A streamlined wing-tip pod is made of two thin plastic half shells, 3 mm thick, which meet on a level plane through its axis. They have no flanges to bond. Design the inner member that joins them and keeps the pod in shape. Measured from the nose tip, the pod swells to 276 mm outside diameter at 268 mm, stays parallel to 808 mm, and tapers to a rounded tail at 1,168 mm. Four screws hold it to the wing, on its inboard side, at 499 and 623 mm and about 63 mm above and below the joint plane. The pod weighs about 4 kg and must stand 6 g. Numbers: 2,400 a year.

A flat web on the joint plane gives both shells an edge to be glued to. At 9 mm thick it offers each a strip a little over 4 mm wide, along nearly all of the joint. It also stops the thin shells from flattening where the screws pull: 4 × 9.81 × 6 = 235 N.

Plywood suits it. It takes glue well, is stiff for its weight, and is cut by laser in one pass with no tool to pay for. Thin aluminium would be too narrow an edge to bond.

The outline follows the shell's inside with a gap of 0.2 mm for glue, so in the parallel part it is 269.6 mm wide. The ends are cut off square, short of the tips.

Four holes of 180 mm, 223 mm apart, take out about 0.6 kg. They leave bands of 39 to 45 mm along the sides and 43 mm between holes, which hold the shape. The screws lie well clear of the web.

The model, in FreeCAD:

```python
"""Pod web."""

import math
import FreeCAD as App
import Part
from FreeCAD import Vector

SIDES = (1, -1)
POD_R = 138
POD_WALL = 3
POD_Y = (752, 1020, 1560, 1918)  # nose, start and end of the parallel part, tail


def sin(degrees):
    return math.sin(math.radians(degrees))


def cos(degrees):
    return math.cos(math.radians(degrees))


def spread(first, last, count):
    return [first + (last - first) * k / (count - 1) for k in range(count)]


def pod_curves(wall):
    """Curved parts of the half outline (radius, y): an elliptical nose and an ogive tail."""
    nose, front, back, tail = POD_Y
    r = POD_R - wall
    ogive = ((tail - back) ** 2 + (POD_R - 9) ** 2) / (2 * (POD_R - 9))
    end = math.degrees(math.asin((tail - 9 - back) / (ogive - 9)))
    arc = lambda a: Vector(POD_R - ogive + (ogive - wall) * cos(a), back + (ogive - wall) * sin(a), 0)
    bezier = Part.BezierCurve()
    bezier.setPoles([Vector(0, nose + wall, 0), Vector(r, nose + wall, 0), Vector(r, front, 0)])
    bezier.setWeight(2, 0.62)
    return bezier, Part.Arc(arc(0), arc(end / 2), arc(end))


def point_at(curve, u):
    """Point at the fraction u of the curve's length."""
    return curve.value(curve.parameterAtDistance(u * curve.length(), curve.FirstParameter))


POD_WEB_T = 9

nose_curve, tail_curve = pod_curves(POD_WALL + 0.2)
edge = [point_at(nose_curve, u) for u in spread(0.08, 1, 14)] + [point_at(tail_curve, u) for u in spread(0, 0.94, 14)]

# bonded across the split
sides = []
for s in SIDES:
    points = [Vector(s * p.x, p.y, -POD_WEB_T / 2) for p in edge]
    spline = Part.BSplineCurve()
    spline.interpolate(points[:14])
    line = Part.LineSegment(points[13], points[14])
    arc = Part.Arc(points[14], points[20], points[27])
    sides.append([spline.toShape(), line.toShape(), arc.toShape()])
front_end, back_end = [
    Part.LineSegment(Vector(-p.x, p.y, -POD_WEB_T / 2), Vector(p.x, p.y, -POD_WEB_T / 2)).toShape()
    for p in (edge[0], edge[-1])
]
outline = Part.Wire(sides[0] + [back_end] + sides[1][::-1] + [front_end])

web = Part.Face(outline).extrude(Vector(0, 0, POD_WEB_T))
for y in spread(POD_Y[1] - 60, POD_Y[2] + 70, 4):
    web = web.cut(Part.makeCylinder(90, POD_WEB_T + 2, Vector(0, y, -POD_WEB_T / 2 - 1)))

result = web
Part.show(result)
```
